Three nested springs in a cylindrical housing pull on a rod to balance a robot's arm, and this part closes the housing against them. All heights are from the housing's mouth. The mouth has a pilot bore of 240 mm, 10 mm deep, and four M12 threads on a 290 mm circle. The springs are 214, 158 and 114 mm outside. Their ends lie 4 mm inside the mouth, level with it, and 4 mm outside it, and must stay centred. Together they push with 7.5 to 33 kN, at 134 N/mm. The 40 mm rod slides through the middle in a bush of 40 by 50 by 80 mm, behind a wiper 50 mm across and 7 mm wide. At its closest, the rod's eye comes to 102 mm outside the mouth. 300 are made a year, for wet halls.

A wide plate with a tall boss wastes most of a steel blank if it is turned, so I cast it in ductile iron with a core in the boss, then mill both sides.

The boss is 96 mm high. That holds bush and wiper in one 50 mm bore, 87 mm deep, with a shoulder of 5 mm under them, and leaves 6 mm to the rod's eye.

An 8 mm spigot of 239.78 mm centres the lid in the housing. Three stepped recesses, 3 mm wider than the springs and 4 mm deep each, keep the springs apart and on centre.

The screws lie outside the round plate, on four ears 26 mm thick. Each carries 33 / 4 = 8.3 kN, about 25 mm outside the pilot. In a section 34 mm wide that gives 8,300 × 25 / (34 × 26² / 6) = 54 MPa. The ears run inward as ribs, so the load spreads into the plate.

Without a warning, the lid can hurt someone. The springs are never slack: at their least push they still need 7,500 / 134 = 56 mm to relax, but M12 screws 50 mm long let go after 50 − 26 = 24 mm, and the lid can then be thrown off. So raised letters, 10 mm high and 1.5 mm proud, are cast on the plate between the ears: "SPRING LOAD" and "OPEN IN PRESS", each twice, so that both stand beside every screw.

The part in build123d (millimetres):

```python
"""Balancer lid."""

import functools
import math
from dataclasses import dataclass
from build123d import *

DRAFT = math.tan(math.radians(1.2))
STOCK = 4  # sets how high the milling cuts reach; this casting has 3 on its faces and 2 on its screw seats
RIM_BREAK = 1
RIM_DROP = 1.8  # the chamfer runs on so far down, for a boss that is cast off its place
CLEAR = {3: 3.4, 4: 4.5, 5: 5.5, 6: 6.6, 8: 9, 10: 11, 12: 13.5, 16: 17.5, 20: 22}
PILOT_PLAY = 0.22
BALANCER_BORE = 232
LID_T, LID_BOSS, LID_PCD, LID_SPIGOT, ROD_D = 26, 96, 290, 8, 40
ROD_BUSH, ROD_WIPER = (40, 50, 80), (40, 50, 7)
SPRINGS = ((24, 214, 6.5), (18, 158, 9.5), (13, 114, 13.5))
SPRING_STEP = 4
WARNING = ("SPRING LOAD", "OPEN IN PRESS")
LETTER_R, LETTER_PITCH, LETTER_RISE = 116, 4.6, 1.5  # radius to their middle, degrees from one to the next, height over the plate
LETTERS = {  # outline / window, 7 wide and 10 high; each point is its x and y, with a for 10
    "A": "00 20 23 53 50 70 78 5a 2a 08 / 25 55 57 48 38 27",
    "D": "00 50 72 78 5a 0a / 22 42 53 57 48 28",
    "E": "00 70 72 22 24 64 66 26 28 78 7a 0a",
    "G": "20 70 76 46 44 54 52 32 23 27 38 78 7a 2a 08 02",
    "I": "30 50 5a 3a",
    "L": "00 70 72 22 2a 0a",
    "N": "00 20 26 50 70 7a 5a 54 2a 0a",
    "O": "20 50 72 78 5a 2a 08 02 / 32 42 53 57 48 38 27 23",
    "P": "00 20 24 64 75 79 6a 0a / 26 56 58 28",
    "R": "00 20 24 34 50 70 54 64 75 79 6a 0a / 26 56 58 28",
    "S": "00 60 71 75 66 26 28 78 7a 1a 09 05 14 54 52 02",
}
X, Y, Z = Vector(1, 0, 0), Vector(0, 1, 0), Vector(0, 0, 1)


def polar(radius, angle, z=0):
    return Vector(radius * math.cos(math.radians(angle)), radius * math.sin(math.radians(angle)), z)


def facing(at, up, turn=0):
    """The plane through a point that looks along up."""
    up = Vector(up)
    return Plane(Plane(at, x_dir=Y if abs(up.X) > 0.9 else X - up * up.X, z_dir=up).location * Rot(0, 0, turn))


def moved(plane, x=0, y=0, z=0):
    return Plane(plane.location * Pos(x, y, z))


def bolt_circle(plane, pcd, count, start=0):
    return [moved(plane, *polar(pcd / 2, start + 360 * k / count)) for k in range(count)]


def belt(circles, grow=0):
    """The outline that runs anticlockwise round circles (x, y, r); a negative radius is a hollow bend."""
    rings = [(Vector(x, y), r + grow) for x, y, r in circles]
    normals = []
    for (a, ra), (b, rb) in zip(rings, rings[1:] + rings[:1]):
        way, lean = (b - a).normalized(), (ra - rb) / (b - a).length
        normals.append(way * lean + Vector(way.Y, -way.X) * math.sqrt(1 - lean**2))
    edges = []
    for k, (centre, r) in enumerate(rings):
        come, go, (following, r_next) = normals[k - 1], normals[k], rings[(k + 1) % len(rings)]
        start, sense = math.degrees(math.atan2(come.Y, come.X)), math.copysign(1, r)
        sweep = sense * (sense * (math.degrees(math.atan2(go.Y, go.X)) - start) % 360)
        edges.append(Edge.make_three_point_arc(centre + come * r, centre + polar(r, start + sweep / 2), centre + go * r))
        edges.append(Edge.make_line(centre + go * r, following + go * r_next))
    return Wire(edges)


def across(axis, at):
    """The sketch plane across an axis: its coordinates are (y, z), (x, z) or (x, y)."""
    return {"x": Plane.YZ.offset(at), "y": Plane.XZ.offset(-at), "z": Plane.XY.offset(at)}[axis]


def round_ends(solid, axis, levels, radius):
    k = "xyz".index(axis)
    rims = [e for e in solid.edges() if any(all(abs(tuple(e @ t)[k] - v) < 1e-4 for t in (0, 0.5, 1)) for v in levels)]
    return solid.fillet(radius, rims) if radius else solid


def slab(circles, start, end, edge=0, axis="y", parting=0, draft=DRAFT):
    """An outline extruded along an axis with draft: it holds furthest from the parting and grows toward it."""
    levels = sorted({start, end, min(max(parting, min(start, end)), max(start, end))})
    far = max(abs(v - parting) for v in levels)
    wires = [across(axis, v) * belt(circles, (far - abs(v - parting)) * draft) for v in levels]
    return round_ends(Solid.make_loft(wires, ruled=True), axis, [v for v in (start, end) if v != parting], edge)


def spun(profile, plane=Plane.XY):
    """A profile of points (r, z) or (r, z, fillet), revolved about a plane's z."""
    face = Face(Wire.make_polygon([(p[0], 0, p[1]) for p in profile]))
    for r, z, radius in (p for p in profile if len(p) == 3 and p[2]):
        face = face.fillet_2d(radius, [face.vertices().sort_by_distance((r, 0, z))[0]])
    return plane.location * Solid.revolve(face, 360, Axis.Z)


@dataclass
class Spot:
    """A round milled face: all that stands over the plane goes. Its edge is broken if rim gives the diameter of its boss, or sunk the depth of its seat."""

    name: str
    plane: Plane
    d: float
    height: float = STOCK + 2
    rim: float = 0
    sunk: float = 0

    def solids(self):
        if self.sunk:
            r = self.d / 2
            return [spun([(0, 0), (r, 0), (r, self.sunk - RIM_BREAK), (r + 2 * RIM_BREAK, self.sunk + RIM_BREAK), (0, self.sunk + RIM_BREAK)], self.plane)]
        if not self.rim:
            return [Solid.make_cylinder(self.d / 2, self.height, self.plane)]
        r = self.rim / 2 - RIM_BREAK
        return [spun([(0, 0), (r, 0), (r + RIM_DROP, -RIM_DROP), (r + 2 * RIM_DROP, 0), (self.d / 2, 0), (self.d / 2, self.height), (0, self.height)], self.plane)]


@dataclass
class Spigot:
    """A milled face round a pilot that is left standing on it."""

    name: str
    plane: Plane
    pilot: float
    d: float
    height: float

    def solids(self):
        r, top = self.pilot / 2, self.height
        return [spun([(r, 0), (self.d / 2, 0), (self.d / 2, top + 1), (r - 2, top + 1), (r, top - 1)], self.plane)]


@dataclass
class Seat:
    """A milled bore or recess; a fit is finished to H7 and has a lead-in."""

    name: str
    plane: Plane
    d: float
    depth: float
    fit: bool = True

    def solids(self):
        r = self.d / 2
        mouth = [(r + 1, 0), (r, -1)] if self.fit else [(r, 0)]
        return [spun([(0, 0), *mouth, (r, -self.depth), (0, -self.depth)], self.plane)]


@dataclass
class Drilled:
    """Plain holes, with the drill's point under their depth."""

    name: str
    planes: list
    d: float
    depth: float
    reamed: bool = False
    point: float = 140
    countersink: float = 0

    def solids(self):
        r = self.d / 2
        mouth = [(self.countersink / 2, 0), (r, r - self.countersink / 2)] if self.countersink else [(r, 0)]
        return [spun([(0, 0), *mouth, (r, -self.depth), (0, -self.depth - r / math.tan(math.radians(self.point / 2)))], p) for p in self.planes]


SPRING_SEATS = [SPRING_STEP * k - LID_SPIGOT for k in (1, 2, 3)]  # in the lid


def lid_cuts():
    seats = bolt_circle(Plane.XY.offset(LID_T), LID_PCD, 4, 45)
    nose, inside, depth = Plane.XY.offset(LID_BOSS), facing((0, 0, -LID_SPIGOT), -Z), ROD_BUSH[2] + ROD_WIPER[2]
    return [
        Spot("inner face", inside, BALANCER_BORE + 22),
        Spigot("spigot and joint face", facing((0, 0, 0), -Z), BALANCER_BORE + 8 - PILOT_PLAY, LID_PCD + 44, LID_SPIGOT),
        *[Seat("spring seat", inside.offset(-SPRING_STEP * k), outside + 3, SPRING_STEP, fit=False) for k, (_, outside, _) in enumerate(SPRINGS)],
        Spot("nose", nose, 90),
        Seat("bush seat", nose, ROD_BUSH[1], depth),
        Seat("shoulder", nose.offset(-depth), ROD_D + 4, LID_BOSS - depth - SPRING_SEATS[-1] + 1, fit=False),
        *[Spot("screw seat", seat, 24) for seat in seats],
        Drilled("screw holes", seats, CLEAR[12], LID_T + 1),
    ]


def raised(letter, angle):
    """A letter of the warning, with its head outward and its foot sunk 1 mm into the plate; the taper of the pattern's letters is left undrawn."""
    outline, *windows = [Wire.make_polygon([(int(x, 16) - 3.5, int(y, 16) - 5, 0) for x, y in ring.split()]) for ring in LETTERS[letter].split("/")]
    return facing(polar(LETTER_R, angle, LID_T - 3), Z, angle - 90).location * Solid.extrude(Face(outline, windows), Z * (1 + LETTER_RISE))


@functools.cache
def lid_casting():
    with BuildPart() as casting:
        add(spun([(17, -11), (123, -11), (124, -3), (132, -3), (131, LID_T - 2, 4), (104, LID_T - 2, 20), (42, LID_T + 12, 8), (39, LID_BOSS + 3, 2), (17, LID_BOSS + 3)]))
        for place in bolt_circle(Plane.XY, LID_PCD, 4, 45):
            x, y = place.origin.X, place.origin.Y
            add(slab([(x, y, 17), (0.6 * x, 0.6 * y, 30)], -3, LID_T + 2, 2, "z", -3))
        for k, words in enumerate(WARNING * 2):  # one text in each gap between the ears
            first = 90 * k + LETTER_PITCH * (len(words) - 1) / 2
            add([raised(letter, first - LETTER_PITCH * j) for j, letter in enumerate(words) if letter != " "])
    return casting.part


blank = lid_casting()
features = lid_cuts()

with BuildPart() as piece:
    add(blank)
    for feature in features:
        add(feature.solids(), mode=Mode.SUBTRACT, clean=False)

result = piece.part
```
